- Inner phalanx of a robot finger, turned from 0 to 85 degrees at the knuckle by a worm gear motor.
- Datum: knuckle axis, x along it, z outward, -y the palm side.
- Motor: gearbox x -5 to 5, 8 mm radius round the axis; output hub x -6.5 to 6.5, with a 3 mm axle. Its arm, at x -6.5 to -5.2, drives the part by a 2 mm pin at z 12; 0.6 N m peak.
- On the other side lie a fixed plate, x 5 to 6.5, and a moving link, x 6.7 to 7.9, which runs the length of the finger.
- Outer phalanx: a tongue at x -6.5 to 6.5, radius 7.3, on a 2 mm axle at z 42.
- Fingers stand 21 mm apart.
- 40 a year.

Everything here is stacked across the finger. Both forks are open from x -6.7 to 8.2, which takes hub, plate and link with 0.2 to 0.3 mm to spare. Cheeks of 2.3 and 2.8 mm bring the width to 20 mm, and that leaves 1 mm between neighbouring fingers.

Between the forks a solid web joins the cheeks. A 1.8 mm slot beside it, open to the palm side, lets the link pass. The knuckle fork is 9 mm deep, 1 mm clear of the gearbox; the outer one is 8.5 mm deep for the 7.3 mm tongue.

The motor's arm sits in a slot of its own. Its pin is held on both sides and carries 0.6 / 0.012 = 50 N, about 6 MPa in the plastic. All pin holes are 0.05 mm under size for knurled pins.

Slots this narrow and deep are awkward to mill, so the part is sintered in PA12, reamed in a jig and painted.

The model, in CadQuery:

```python
"""Proximal. It is drawn about its motor's middle."""

import math
import cadquery as cq

PIN_GRIP = 0.05
PROXIMAL = 42
FINGER_HALF = 9
FORK_HALF = 6.7
GEARBOX_HALF = 5
GEARBOX_R = 8
DRIVE_PIN = 12
ARM_R = 2.2
LINK_T = 1.2
LINK_PLATE_T, FINGER_SHIFT = 1.5, 1  # the plate that carries the link's fixed pin; to make room for it, each finger's motor lies beside its middle


def belt(r, s, length):
    """The outline of a belt round a wheel of radius r at the origin and one of radius s at length above it."""
    lean = math.asin((r - s) / length)
    c, t = math.cos(lean), math.sin(lean)
    return (
        cq.Workplane("YZ")
        .moveTo(r * c, r * t)
        .lineTo(s * c, length + s * t)
        .threePointArc((0, length + s), (-s * c, length + s * t))
        .lineTo(-r * c, r * t)
        .threePointArc((0, -r), (r * c, r * t))
        .close()
    )


def slab(w, h, u, v, start, end):
    """A block w by h about (u, v) in the side view, between two offsets along X."""
    return cq.Workplane("YZ", origin=(start, u, v)).rect(w, h).extrude(end - start)


def pin_hole(d, x, z, depth):
    """A cutter for a pin along X that starts at x."""
    return cq.Workplane("YZ", origin=(x, 0, z)).circle(d / 2).extrude(depth)


LINK_X = GEARBOX_HALF + LINK_PLATE_T + 0.2
LINK_WALL, FINGER_SIDE = LINK_X + LINK_T + 0.3, FINGER_HALF + 2 * FINGER_SHIFT  # inside and outside of a finger's fork, on the link's side


def knuckle_fork(z, reach, wall=FORK_HALF):
    return slab(40, 40, 0, z + reach - math.copysign(20, reach), -FORK_HALF, wall)


def cut_drive_arm(body):
    """The slot for the arm on the motor's output, and the hole for the pin through it."""
    return (
        body
        .cut(slab(20, 10, ARM_R + 0.3 - 10, DRIVE_PIN - 1.5, -FORK_HALF, -GEARBOX_HALF))
        .cut(pin_hole(2 - PIN_GRIP, -FINGER_HALF - 1, DRIVE_PIN, 7))
    )


width = FINGER_HALF + FINGER_SIDE
rounded_bar = (
    cq.Workplane("XY")
    .box(width, 17.2, 80)
    .edges("|Z")
    .fillet(3.5)
    .translate((FINGER_SHIFT, 0, 20))
)

phalanx = (
    belt(8.5, 7.5, PROXIMAL)
    .extrude(width)
    .translate((-FINGER_HALF, 0, 0))
    .intersect(rounded_bar)
    .cut(knuckle_fork(0, GEARBOX_R + 1, LINK_WALL))
    .cut(knuckle_fork(PROXIMAL, -8.5, LINK_WALL))
    .cut(slab(20, 60, -3.6, PROXIMAL / 2, LINK_X - 0.3, LINK_WALL))  # the link's slot
    .cut(pin_hole(3 - PIN_GRIP, -FINGER_HALF, 0, width))
)
phalanx = cut_drive_arm(phalanx)
phalanx = phalanx.cut(pin_hole(2 - PIN_GRIP, -FINGER_HALF, PROXIMAL, width))

result = phalanx
```
